I need the little rod between servo and tail surface on our drone, two to an aircraft. It joins two parallel 2 mm steel pins that stand 32.1 mm apart at neutral. One is on the servo's crank, 6 mm from its axis, and swings up to 42° each way from neutral. The other sits between two cheeks 1.9 mm apart on the surface's horn, with 2.6 mm free below the pin's centre.

The servo can pull or push with 0.5 N m. Any play at the pins shows up as a loose tail, so keep it as small as you can. The rod passes through an open slot in the skin, so it gets rain and dust.

0.5 N m on a 6 mm crank is 83 N at neutral, pulling or pushing. At full throw the lever is only 6 mm × cos 42° = 4.46 mm, and the force 112 N. That is little for steel, so the room in the horn and the play decide the shape.

The link is a flat strip of stainless steel 304, which needs no coating in the open slot. At 1.5 mm thick it has 0.2 mm a side between the cheeks. The eyes are 4.6 mm across and leave 0.3 mm below the pin. The narrowest section, beside the hole, is 3.9 mm² and sees 29 MPa at full throw. The 3 mm wide shank is too stocky for Euler's formula: at 205 MPa it yields at about 920 N, and by Johnson's formula it buckles at about 790 N, seven times the load.

The outline is laser-cut. A cut hole isn't round or exact enough for a pivot, so both eyes are drilled and reamed to 2.03 mm, 32.1 mm apart.

CAD program (build123d, mm):

```python
"""Tail link."""

import math
from collections import namedtuple
from build123d import *

SEAM = 0.09  # half of the bond line between two half shells
Panel = namedtuple("Panel", "root tip thickness camber edge wall")
TAIL_PANEL = Panel((30, -72, 120), (343, 53, 158), 0.12, 0, 0.6, 0.85)
TAIL_TIP = TAIL_PANEL.tip[0]
Surface = namedtuple("Surface", "panel inner outer overhang web throw")
RUDDERVATOR = Surface(TAIL_PANEL, (66.5, 48), (134, TAIL_TIP), 3.6, 9.5, 25)
Bay = namedtuple("Bay", "surface centre size")
TAIL_BAY = Bay(RUDDERVATOR, (52, 154), (39, 43))
RECESS = 1.8
COVER_THICK = 0.8
Servo = namedtuple("Servo", "bay size screws crank horn crank_lean horn_lean slot")
TAIL_SERVO = Servo(TAIL_BAY, (22, 22, 8), 27.5, 6, 9.5, 7, 9, 28)
SERVO_Y = 9
LINK_Y = 14
LINK_THICK = 1.5
LINK_EYE = 2.3
LINK_PIN = 2
LINK_PLAY = 0.03


def naca(u):
    """Half thickness over thickness, and camber over its greatest value, at the share u of the chord."""
    return 5 * (0.2969 * u**0.5 - 0.126 * u - 0.3516 * u**2 + 0.2843 * u**3 - 0.1036 * u**4), (0.8 * u - u * u) / 0.16 if u < 0.4 else (0.2 + 0.8 * u - u * u) / 0.36


def edges_at(panel, y):
    """Leading and trailing edge at y."""
    share = (y - panel.root[0]) / (panel.tip[0] - panel.root[0])
    return [a + (b - a) * share for a, b in zip(panel.root[1:], panel.tip[1:])]


def foil_point(panel, lead, trail, t, side, depth=0):
    """(x, z) on the upper (side 1) or lower (side -1) face of a section; t runs from its nose to its tail."""

    def at(t):
        half, camber = naca(t * t)
        return Vector(lead + (trail - lead) * t * t, (trail - lead) * (panel.camber * camber + side * panel.thickness * half) + side * (panel.edge * t * t + SEAM))

    way = (at(min(t + 1e-4, 1)) - at(max(t - 1e-4, 0))).normalized() if t else Vector(0, side)
    point = at(t) + Vector(way.Y, -way.X) * (side * depth)
    return point.X, point.Y


def skin_height(panel, x, y, side, depth=0):
    lead, trail = edges_at(panel, y)
    return foil_point(panel, lead, trail, math.sqrt((x - lead) / (trail - lead)), side, depth)[1]


def hinge_point(surface, x, y):
    return Vector(x, y, sum(skin_height(surface.panel, x, y, side) for side in (1, -1)) / 2)


def hinge(surface):
    """At the hinge's inner end: y along it, x toward the trailing edge."""
    start = hinge_point(surface, *surface.inner)
    along = (hinge_point(surface, *surface.outer) - start).normalized()
    up = (Vector(edges_at(surface.panel, start.Y)[1], start.Y, 0) - start).cross(along).normalized()
    return Location(Plane(start, x_dir=along.cross(up), z_dir=up))


def bay_place(bay):
    """On the lower skin at the middle of a cover: y along the hinge, z into the panel."""
    panel, (x, y), along = bay.surface.panel, bay.centre, Plane(hinge(bay.surface)).y_dir
    on_skin = lambda d: Vector(x + d * along.Y, y - d * along.X, skin_height(panel, x + d * along.Y, y - d * along.X, -1))
    up = (on_skin(15) - on_skin(-15)).cross(along).normalized()
    return Location(Plane(on_skin(0), x_dir=along.cross(up), z_dir=up))


def servo_offset(servo):
    """From the middle of the case to its output."""
    return (servo.size[0] - servo.size[2]) / 2 - 1


def servo_place(servo):
    return bay_place(servo.bay) * Pos(servo_offset(servo), SERVO_Y, RECESS + COVER_THICK + 0.3 + servo.size[2] / 2)


def crank_place(servo):
    return servo_place(servo) * Rot(0, -servo.crank_lean, 0)


def crank_pin(servo):
    return (crank_place(servo) * Pos(0, LINK_Y - SERVO_Y, servo.crank)).position


def horn_run(servo):
    return (hinge(servo.bay.surface).inverse() * Pos(crank_pin(servo))).position.Y


def horn_eye(servo):
    lean = math.radians(servo.horn_lean)
    return -servo.horn * math.sin(lean), servo.horn * math.cos(lean)


def horn_pin(servo):
    x, z = horn_eye(servo)
    return hinge(servo.bay.surface) * Pos(x, horn_run(servo), z)


def link_length(servo):
    return (horn_pin(servo).position - crank_pin(servo)).length


servo = TAIL_SERVO

length = link_length(servo)
with BuildPart() as rod:
    with BuildSketch(Plane.XZ):
        with Locations((length / 2, 0)):
            Rectangle(length, 3)
        with Locations((0, 0), (length, 0)):
            Circle(LINK_EYE)
            Circle((LINK_PIN + LINK_PLAY) / 2, mode=Mode.SUBTRACT)
    extrude(amount=LINK_THICK / 2, both=True)

result = rod.part
```
